- The moving half of a drone arm's fold hinge; it joins the arm's tube to the frame.
- x runs outward along the arm, y toward the pin at x 0, y 28. The pin leans 9 degrees from upright, about the arm.
- Fixed half: an 18.3 mm fork slot with its floor at y 19, where the arm must stop at 125 degrees; a half cone, 42 to 40 mm over x 9 to 23, with a 15 degree wedge groove.
- Two bronze bushes, 8 mm outside, with 2 mm flanges.
- Lock sleeve: M39 x 2 inside, x 28.5 to 46 when locked, and 14 mm further out when free. It must stay on then. An O-ring, 32 x 2, seals its 35.6 mm outer bore.
- Carbon tube, 35 mm outside and 29 inside, from x 62.5; a 4 mm dowel at x 82 must stand upright on the aircraft.
- A 9 mm cable passes inside.
- Load: 98 N up at x 421. Outdoors.
- Yearly need: 120.

Turning gives the cone, thread, seal groove and tube plug on one axis; milling then leaves the half cone and the lug. I choose 7075 because the thread is worked at every flight.

The plug is 28.75 mm in diameter and 40 mm long, with 0.25 mm for glue in the tube. Between shoulder and tube it carries the load alone: 98 N x 359 mm / 1,200 mm³ = 29 MPa.

The thread runs to x 49. With the sleeve backed off by 14 mm, about 5 mm of full thread still holds it. The O-ring sits in a groove at x 58.5.

The lug is 14 mm thick, so with both flanges it fills the fork but for 0.3 mm. A heel on it meets the fork's floor at 125 degrees. The wedge stands 0.4 mm clear of the groove's flats, so only the flanks touch. The dowel hole is turned by 9 degrees to stand upright when the pin leans. The 24 mm bore has a bevelled mouth for the cable.

The model, in CadQuery:

```python
"""Front hinge arm."""

import math
import cadquery as cq

FRONT_FOLD = 125
FRONT_ROLL = 9
BREAK = 0.5  # lead-in chamfers
TUBE_GAP = 0.25
CABLE_BORE = 24
MOUTH_BEVEL = 1.5
PIN_Y, KNUCKLE_R, HINGE_D = 28, 8, 42
FORK_H = 46
FORK_FLOOR = 19
LUG_W = 14
LUG_FLAT = 3.2
HEEL_FROM = 4
HEEL_TO = 7
CONE_FROM, CONE_TO, CONE_D, SPLIT_GAP = 9, 23, 40, 0.3
WEDGE_Z, WEDGE_ANGLE, WEDGE_DEPTH, WEDGE_GAP, WEDGE_CORNER = 16, 15, 5, 0.4, 3.1  # the arm's half cone is a wedge, which the sleeve drives into the root's
BUSH_D = 8
LOCK_D = 39
LOCK_FROM = 28.5
LOCK_TO = 49
LOCK_RELIEF_D = 36
LOCK_RELIEF = 4
SEAL_X = 58.5
SEAL_GROOVE_D = 32.3
SEAL_GROOVE_W = 2.65
LAND_D = 35.3
LAND_TO = 62
TUBE_D, TUBE_WALL = 35, 3
PLUG_END, PLUG_BORE = 102, 25
DOWEL_HOLE = 3.98
HINGE_DOWEL_X = 82


def sin(degrees):
    return math.sin(math.radians(degrees))


def cos(degrees):
    return math.cos(math.radians(degrees))


PLUG_R = TUBE_D / 2 - TUBE_WALL - TUBE_GAP / 2
SEAL_FROM, SEAL_TO = SEAL_X - SEAL_GROOVE_W / 2, SEAL_X + SEAL_GROOVE_W / 2
HINGE_ARM_OUTLINE = [(CABLE_BORE / 2 + MOUTH_BEVEL, SPLIT_GAP), (HINGE_D / 2, SPLIT_GAP), (HINGE_D / 2, CONE_FROM), (CONE_D / 2, CONE_TO), (CONE_D / 2, LOCK_FROM - LOCK_RELIEF), (LOCK_RELIEF_D / 2, LOCK_FROM - LOCK_RELIEF),
                     (LOCK_RELIEF_D / 2, LOCK_FROM), (LOCK_D / 2, LOCK_FROM), (LOCK_D / 2, LOCK_TO - 1.4), (LOCK_D / 2 - 1.4, LOCK_TO), (LAND_D / 2, LOCK_TO), (LAND_D / 2, SEAL_FROM), (SEAL_GROOVE_D / 2, SEAL_FROM),
                     (SEAL_GROOVE_D / 2, SEAL_TO), (LAND_D / 2, SEAL_TO), (LAND_D / 2, LAND_TO - BREAK), (LAND_D / 2 - BREAK, LAND_TO), (PLUG_R, LAND_TO), (PLUG_R, PLUG_END - BREAK), (PLUG_R - BREAK, PLUG_END),
                     (PLUG_BORE / 2, PLUG_END), (PLUG_BORE / 2, HINGE_DOWEL_X - 6), (CABLE_BORE / 2, LAND_TO + 4), (CABLE_BORE / 2, SPLIT_GAP + MOUTH_BEVEL)]
CHIN_ANGLE = 2 * math.degrees(math.atan(LUG_FLAT / KNUCKLE_R))
CHIN = (KNUCKLE_R * sin(CHIN_ANGLE), PIN_Y - KNUCKLE_R * cos(CHIN_ANGLE))  # where a knuckle's flat underside runs into its round


def heel_outline():
    """The lug's heel about the pin, as it lies on the fork's floor when the arm is folded."""
    face = [(-x, FORK_FLOOR - PIN_Y) for x in (HEEL_TO, HEEL_FROM)]
    flanks = []
    for (x, y), side in zip(face, (-1, 1)):
        angle = math.degrees(math.atan2(y, x) + side * math.acos(KNUCKLE_R / math.hypot(x, y)))
        flanks.append((KNUCKLE_R * cos(angle), KNUCKLE_R * sin(angle)))
    return [(0, 0), flanks[0], *face, flanks[1]]


def wedge(gap):
    """In (y, z), all on the pin's side of the split between the half cones. Only the flanks touch: the flats stand a gap further out on the arm than on the root."""
    low, high, slope = gap - WEDGE_DEPTH, gap + WEDGE_DEPTH - WEDGE_GAP, math.tan(math.radians(WEDGE_ANGLE))
    half = [(low, WEDGE_Z + low * slope), (high, WEDGE_Z + high * slope), (high, FORK_H), (PIN_Y, FORK_H)]
    outline = [*((y, -z) for y, z in half), *reversed(half)]
    corners = cq.selectors.BoxSelector((low - 1, -FORK_H / 2, -1), (high + 1, FORK_H / 2, 1))
    return cq.Sketch().polygon([*outline, outline[0]]).vertices(corners).fillet(WEDGE_CORNER)


fold = FRONT_FOLD
roll = FRONT_ROLL

hinge = (
    cq.Workplane("XY")
    .polyline([(x, r) for r, x in HINGE_ARM_OUTLINE])
    .close()
    .revolve(360, (0, 0, 0), (1, 0, 0))
)

tongue = cq.Workplane("YZ").placeSketch(wedge(WEDGE_GAP)).extrude(CONE_TO + SPLIT_GAP)
other_half = cq.Workplane("YZ").circle(HINGE_D / 2 + 1).extrude(CONE_TO + SPLIT_GAP).cut(tongue)
hinge = hinge.cut(other_half)  # leaves the other half cone

knuckle = cq.Workplane("XY", origin=(0, PIN_Y, 0)).circle(KNUCKLE_R).extrude(LUG_W / 2, both=True)
heel = (
    cq.Workplane("XY", origin=(0, PIN_Y, 0))
    .transformed(rotate=(0, 0, -fold))
    .polyline(heel_outline())
    .close()
    .extrude(LUG_W / 2, both=True)
)
neck = (
    cq.Workplane("XY")
    .polyline([(SPLIT_GAP, CABLE_BORE / 2 + 2), (KNUCKLE_R, CABLE_BORE / 2 + 2), (KNUCKLE_R, PIN_Y), (-CHIN[0], CHIN[1]), (-LUG_FLAT, PIN_Y - KNUCKLE_R), (SPLIT_GAP, PIN_Y - KNUCKLE_R)])
    .close()
    .extrude(LUG_W / 2, both=True)
)
hinge = hinge.union(knuckle.union(heel).union(neck))

bush_hole = cq.Workplane("XY", origin=(0, PIN_Y, 0)).circle(BUSH_D / 2).extrude(LUG_W, both=True)
dowel_hole = (
    cq.Workplane("XY", origin=(HINGE_DOWEL_X, 0, 0))
    .transformed(rotate=(-roll, 0, 0))
    .circle(DOWEL_HOLE / 2)
    .extrude(TUBE_D, both=True)
)
result = hinge.cut(bush_hole).cut(dowel_hole)
```
